A toy's gearbox needs a shaft that turns three moulded pieces and lets a fourth run free on it.

Positions along the shaft are from the toy's middle plane, left positive, in mm.
- Turning with it, without play: ear crank (-16.3 to -8.2), clutch dog (-3.6 to 5.1) and spring collar (5.1 to 9.5). The collar needs a positive stop on its left.
- Running loose: hop crank (9.7 to 17.3), which is thrown up to 160° ahead at each turn and must not come off to the left.
- All four go on from the right end. Their bores can be moulded to suit, but at least 1 mm of plastic must remain inside a 5 mm sleeve on the dog and a 6 mm hub on the hop crank.
- A lever sweeps past at 18.8.
- Torque: 38 mN m at most, at 150 rpm.
- Supply: 200,000 a year, lightly greased.

Three pieces must be driven and one must spin, so the shaft has two sections. From -16.3 to 9.5 it is a hexagon 2.5 mm across flats, which drives a moulded bore without pins or knurls. Its corners measure 2.9 mm and leave just over 1 mm of plastic in the 5 mm sleeve. Torsion is 38/(0.19 × 2.5³) = 13 MPa, so plain C10C is ample.

From 9.5 to 17.4 it is a round neck of 3 mm. The step between the two stops the collar, and the loose crank turns on the neck. A head 4 mm across and 0.9 mm high keeps that crank on and ends at 18.3, clear of the lever.

A head, a neck and a hexagon are what a heading machine forms from wire with almost no waste, which pays at 200,000 a year. Nickel keeps off rust. The right end has a 0.3 mm lead for pressing.

The part in build123d (millimetres):

```python
"""Crankshaft. A hexagon keys collar, dog and the ears' crank; the hop crank turns on the round neck, under the head."""

import math
from build123d import *

def sin(angle):
    return math.sin(math.radians(angle))


def cos(angle):
    return math.cos(math.radians(angle))


def polar(at, reach, angle):
    return at[0] + reach * cos(angle), at[1] + reach * sin(angle)


DRAFT = 0.75
SHAFT = 3
SHAFT_HEAD = (4, 0.9)
SHAFT_HEX = 2.5
SHAFT_LEAD = 0.3
SHAFT_STEPS = (-16.3, 9.5, 17.4)


def post(at, d, z0, z1, draft=DRAFT):
    """A round post, d across at z0, that widens by its draft toward z1."""
    base, high = Plane((*at, z0), (1, 0, 0), (0, 0, z1 - z0)), abs(z1 - z0)
    if not draft:
        return Solid.make_cylinder(d / 2, high, base)
    return Solid.make_cone(d / 2, d / 2 + high * sin(draft) / cos(draft), high, base)


def peg(at, d, root, tip, lead=0.3, draft=0):
    """A pin with a chamfered tip."""
    neck = tip - math.copysign(lead, tip - root)
    return post(at, d, root, neck, -draft) + post(at, d - 2 * abs(neck - root) * sin(draft) / cos(draft), neck, tip, -45)


def slab(face, z0, z1, draft=DRAFT):
    """A flat outline raised from z0 to z1, narrowing by its draft."""
    face, up = face if face.normal_at().Z > 0 else -face, Vector(0, 0, abs(z1 - z0))
    solid = Solid.extrude_taper(face, up, draft) if draft else Solid.extrude(face, up)
    return Pos(0, 0, z0) * (solid if z1 > z0 else solid.mirror(Plane.XY))


def polygon(points):
    return Face(Wire.make_polygon(points))


def hexagon(across, corner=0):
    return polygon([polar((0, 0), across / 2 / cos(30), corner + 60 * k) for k in range(6)])


(end, shoulder, neck), (head, high) = SHAFT_STEPS, SHAFT_HEAD
with BuildPart() as shaft:
    add(slab(hexagon(SHAFT_HEX), shoulder, end, 0) & peg((0, 0), SHAFT, shoulder, end, SHAFT_LEAD))
    add([post((0, 0), SHAFT, shoulder, neck, 0), peg((0, 0), head, neck, neck + high, 0.2)])

result = shaft.part
```
